Under the 1.5 mm steel deck of a laboratory mixer, a 1 kg motor hangs and drives an orbiting tray, whose rotating side pull of 234 N acts 28 mm above the motor's flange. This part lies between flange and deck and must keep that pull from flexing the thin sheet. From the motor's axis, seen from above with y to the front, it clears a 22 mm spigot and four M4 screws on a 70 mm circle at 45 degrees, and carries six M4 studs for wire clips at (-35, -52.5), (52.5, -25), (52.5, 45), (15, 52.5), (-52.5, 20) and (-22, 52.5); 1,200 a year are needed, for dry indoor use.

The pull tips the motor with 234 x 0.028 = 6.6 N m, reversing at every turn. The four screws stand only 49.5 mm apart, so the bare deck would flex round them.

A flat steel plate, 3 mm thick and 120 mm square, spreads the moment over more than twice that width. Together with the deck it has (3³ + 1.5³) / 1.5³ = 9 times the sheet's bending stiffness, even before counting the joint between them. Steel DC01 can be spot welded to the deck round the edge and powder coated with it.

The plate is laser cut in one pass. The spigot hole is 22.3 mm and the screw holes are 4.5 mm. Six 4 mm holes take clinch studs, with centres at least 7.5 mm from the edge. The corners have a 10 mm radius.

The model, in OpenSCAD:

```openscad
// Motor plate.

$fn = 96;

MOTOR_PILOT = 22;
MOTOR_PCD = 70;
DOUBLER_W = 120;  // the motor plate, which spreads the orbit's pull into the deck
DOUBLER_T = 3;
DOUBLER_R = 10;
TIE_MOUNTS = [[-35, -42, 180], [42, -25, 270], [42, 45, 270], [15, 42, 0], [-42, 20, 90], [-22, 42, 0]];  // x, y, turn: under the motor plate
TIE_EAR = 10.5;

module motor_holes() {
    circle(MOTOR_PILOT / 2 + 0.15);
    for (a = [45 : 90 : 315])
        rotate(a) translate([MOTOR_PCD / 2, 0]) circle(2.25);
}

module plate() {
    linear_extrude(DOUBLER_T)
        difference() {
            offset(r = DOUBLER_R) square(DOUBLER_W - 2 * DOUBLER_R, center = true);
            motor_holes();
            for (tie = TIE_MOUNTS)  // for clinch studs
                translate([tie[0], tie[1]]) rotate(tie[2]) translate([0, TIE_EAR]) circle(2);
        }
}

plate();
```
